Datum: the wheel's mid-plane, z outward along its axis.

- Joins a mecanum wheel's two roller plates to the drive shaft.
- Shaft: a 42 mm flange from z = 15 to 27 and a 22 mm nose beyond it. The outer face has six M4 threads and a 4 mm pin on a 32 mm circle.
- A fixed bearing housing, 57 mm in diameter, reaches into the wheel from inside as far as z = 14.
- Six slanted rollers come within 36 mm of the axis at the mid-plane, and less close towards the sides.
- The roller plates seat at z = ±30 and centre on 74.6 mm. Each has six M4 screws and a 4 mm dowel, on a 53 mm circle outside and 66.6 mm inside.
- Loads: 466 N of weight, 21 N m peak torque.
- Wet floors; 400 a year.

The hub is a sleeve squeezed between a fixed housing and moving rollers, so clearances set its wall. The bore is 59 mm, 1 mm clear of the housing. Outside, the hub is 74.56 mm wide where the plates centre, but that would touch the rollers at the middle. A waist of 69 mm leaves them 1.5 mm there, and 5 mm of wall. The gap is smallest where the waist ends, at z = ±15: just over 1 mm.

Nearly every surface is round about one axis, so it is turned from 6061-T6, then drilled, tumbled and anodised.

The outer end closes to a 12 mm thick boss on the shaft's flange, centred by a 22 mm bore. Six M4 screws sit in counterbores and come out from outside, so the wheel leaves without touching the drive. If the pin alone took 21 N m, it would see 1.3 kN, about 104 MPa in shear; the clamped face shares that.

At the inner end the wall is 7.8 mm thick, just enough for M4 threads in its middle.

CAD program (build123d, mm):

```python
"""Wheel hub."""

import math
from build123d import *

def sin(a):
    return math.sin(math.radians(a))


def cos(a):
    return math.cos(math.radians(a))


def tan(a):
    return math.tan(math.radians(a))


SIDES = (1, -1)
CLEAR = {3: 3.4, 4: 4.5, 5: 5.5, 6: 6.6, 8: 9, 10: 10.5}  # clearance holes
PITCH = {3: 0.5, 4: 0.7, 5: 0.8, 6: 1, 8: 1.25, 10: 1.5}
LEAD_IN = 0.5
SLIP = 0.04
PLATE_SEAT = 30
RING_FACE = 39
OUTER_SCREW_R, INNER_SCREW_R, HUB_SCREW_R, WHEEL_SCREWS = 26.5, 33.3, 16, 6
HUB_R, HUB_WAIST_R, HUB_WAIST, HUB_BORE_R, BOSS_R, PILOT_R = 37.3, 34.5, (7, 15), 29.5, 21.5, 11
PIN_D = 4
PIN_HOLE = 7.5
WHEEL_THREAD = 9.5
HEAD_ROOM = {3: (6, 3.2), 4: (7.5, 4.2)}  # counterbores
SHAFT_FLANGE = (15, 27)
SHAFT_FLANGE_R = 21


def chamfered(points):
    """The corners of a closed outline; a third number at a corner is its chamfer."""
    corners = []
    for before, p, after in zip(points[-1:] + points[:-1], points, points[1:] + points[:1]):
        here = Vector(p[:2])
        corners += [here + (Vector(q[:2]) - here).normalized() * p[2] for q in (before, after)] if len(p) > 2 else [here]
    return corners


def outline(points, plane=Plane.XY):
    face = Face(Wire.make_polygon(chamfered(points)))
    return plane * (face if face.normal_at().Z > 0 else -face)


def section(points):
    """Half the section of a turned piece, as (radius, z) corners."""
    return outline(points, Plane.XZ)


def circle_of(radius, count, start=0):
    return [(radius * cos(start + k * 360 / count), radius * sin(start + k * 360 / count)) for k in range(count)]


def tapped(d, depth, at, along):
    """A blind tapped hole: the thread, then the tap drill's hole and point."""
    core, deep = (d - PITCH[d]) / 2, depth + 2 * PITCH[d]
    shape = section([(0, 0), (d / 2, 0), (d / 2, depth), (core, depth), (core, deep), (0, deep + core / tan(59))])
    return Plane(at, z_dir=along) * Solid.revolve(shape, 360, Axis.Z)


def drilled(d, depth, at, along):
    shape = section([(0, 0), (d / 2, 0), (d / 2, depth), (0, depth + d / 2 / tan(59))])
    return Plane(at, z_dir=along) * Solid.revolve(shape, 360, Axis.Z)


def wheel_hub_section():
    r, (waist, land) = HUB_R - SLIP / 2, HUB_WAIST
    return [(HUB_BORE_R, -PLATE_SEAT, 0.3), (r, -PLATE_SEAT, LEAD_IN), (r, -land), (HUB_WAIST_R, -waist), (HUB_WAIST_R, waist), (r, land),
            (r, PLATE_SEAT, LEAD_IN), (BOSS_R, PLATE_SEAT), (BOSS_R, RING_FACE, LEAD_IN), (PILOT_R, RING_FACE), (PILOT_R, SHAFT_FLANGE[1], LEAD_IN),
            (SHAFT_FLANGE_R + 0.5, SHAFT_FLANGE[1]), (SHAFT_FLANGE_R + 0.5, SHAFT_FLANGE[0], LEAD_IN), (HUB_BORE_R, SHAFT_FLANGE[0])]


with BuildPart() as p:
    revolve(section(wheel_hub_section()), Axis.Z)
    add([tapped(4, WHEEL_THREAD, (x, y, PLATE_SEAT), (0, 0, -1)) for x, y in circle_of(OUTER_SCREW_R, WHEEL_SCREWS)], mode=Mode.SUBTRACT)
    add([tapped(4, WHEEL_THREAD, (x, y, -PLATE_SEAT), (0, 0, 1)) for x, y in circle_of(INNER_SCREW_R, WHEEL_SCREWS)], mode=Mode.SUBTRACT)
    with Locations([(x, y, RING_FACE) for x, y in circle_of(HUB_SCREW_R, WHEEL_SCREWS, 30)]):
        CounterBoreHole(CLEAR[4] / 2, HEAD_ROOM[4][0] / 2, HEAD_ROOM[4][1], depth=RING_FACE - SHAFT_FLANGE[1])
    add(drilled(PIN_D + 0.1, PIN_HOLE, (HUB_SCREW_R, 0, SHAFT_FLANGE[1]), (0, 0, 1)), mode=Mode.SUBTRACT)
    add([drilled(PIN_D, PIN_HOLE, (0, s * r, s * PLATE_SEAT), (0, 0, -s)) for s, r in zip(SIDES, (OUTER_SCREW_R, INNER_SCREW_R))], mode=Mode.SUBTRACT)

result = p.part
```
